This shaft takes the drive from a worm gearbox out to a track sprocket. Distances run outward from the outer face of the gearbox's hollow shaft.

- Hollow shaft: bore 25 mm with an 8 mm keyway, reaching 100 mm inward from the datum, 40 mm outside.
- Side plate with a 38 mm hole, from 76 to 81 mm.
- Sprocket hub: bore 25 with an 8 mm keyway, from 92 to 155; the sprocket stands at 128.
- Self-aligning bearing: bore 25, from 155 to 173. A cap with an 11 mm hole closes the stack outside it.

Peak torque is 200 N·m in both directions at 75 rpm, and the track pulls across the shaft with up to 3 kN. Hub and bearing must not creep along the shaft, and a mechanic must be able to draw it out sideways. Yearly need: 600.

Both hubs have 25 mm bores, so the ends are 25 mm and the free choice lies between them. I leave the middle at 32 mm from the datum to 92 mm. Its two shoulders, 3.5 mm high, stop the gearbox on one side and the sprocket hub on the other, and it still passes the 38 mm plate hole with 3 mm all round.

An M10 thread in the outer end pulls cap, bearing and hub against the shoulder. The shaft ends 0.5 mm inside the bearing's face, so the cap clamps the bearing and not the shaft.

Each key is 56 mm long. At 200 N·m it carries 16 kN on 48 × 3 mm, or 111 MPa. Torsion over the 21 mm left beside the keyway is 110 MPa, and the track's pull adds about 95 MPa of bending there at the sprocket. C45 takes that without hardening. It is turned from bar, and the two key seats are milled in line.

The part in FreeCAD (millimetres):

```python
"""Sprocket shaft: z runs outward from its inner end, and the outer face of the gearbox's hollow shaft stands at z = 95. DRIVE_HUB_X and SPROCKET_SHAFT_X count from the mower's middle."""

import FreeCAD as App
import Part
from FreeCAD import Vector

PITCH = {3: 0.5, 4: 0.7, 5: 0.8, 6: 1, 8: 1.25, 10: 1.5, 12: 1.75, 14: 2}  # ISO metric coarse
KEYS = {19: (6, 3.5, 2.8), 22: (6, 3.5, 2.8), 25: (8, 4, 3.3)}  # DIN 6885: width, depth in shaft and in hub
LEAD_IN = 0.5
SLIP = 0.02
DRIVE_HUB_X, SPROCKET_SHAFT_X = 349, 162
SPROCKET_SHAFT_STEPS = [(25 - SLIP, 95), (32, DRIVE_HUB_X - SPROCKET_SHAFT_X), (25 - SLIP, 267.5)]
SPROCKET_KEYS = [(50, 56), (218.5, 56)]  # middle, length


def turned(steps):
    """Steps (diameter, end), with a lead-in on each outer corner."""
    cylinders, start = [], 0
    for d, end in steps:
        cylinders.append(Part.makeCylinder(d / 2, end - start, Vector(0, 0, start)))
        start = end
    shaft = cylinders[0].multiFuse(cylinders[1:]).removeSplitter()
    largest = max(d for d, end in steps) / 2
    corners = [
        e for e in shaft.Edges
        if isinstance(e.Curve, Part.Circle)
        and (abs(e.Curve.Radius - largest) < 1e-4 or min(abs(e.Curve.Center.z), abs(e.Curve.Center.z - start)) < 1e-4)
    ]
    return shaft.makeChamfer(LEAD_IN, corners)


def tapped(at, along, size, depth):
    """A tapped hole; a blind one is drilled three pitches deeper."""
    r = round(size - PITCH[size] + 0.01, 1) / 2
    drilled = depth + 3 * PITCH[size]
    thread = Part.makeCylinder(size / 2, depth, at, along)
    drill = Part.makeCylinder(r, drilled, at, along)
    tip = Part.makeCone(r, 0, 0.6 * r, at + along * drilled, along)
    return thread.multiFuse([drill, tip]).removeSplitter()


def key_seat(d, middle, length):
    width, depth = KEYS[d][:2]
    x, r = d / 2 - depth, width / 2
    low, high = middle - length / 2, middle + length / 2
    a, b = Vector(x, r, low + r), Vector(x, r, high - r)
    c, e = Vector(x, -r, high - r), Vector(x, -r, low + r)
    slot = Part.Wire([
        Part.LineSegment(a, b).toShape(),
        Part.Arc(b, Vector(x, 0, high), c).toShape(),
        Part.LineSegment(c, e).toShape(),
        Part.Arc(e, Vector(x, 0, low), a).toShape(),
    ])
    return Part.Face(slot).extrude(Vector(10, 0, 0))


SPROCKET_SHAFT_HOLES = [tapped(Vector(0, 0, SPROCKET_SHAFT_STEPS[-1][1]), Vector(0, 0, -1), 10, 20)]

part = turned(SPROCKET_SHAFT_STEPS)
for tool in [*(key_seat(25, *key) for key in SPROCKET_KEYS), *SPROCKET_SHAFT_HOLES]:
    part = part.cut(tool)

result = part.removeSplitter()
Part.show(result)
```
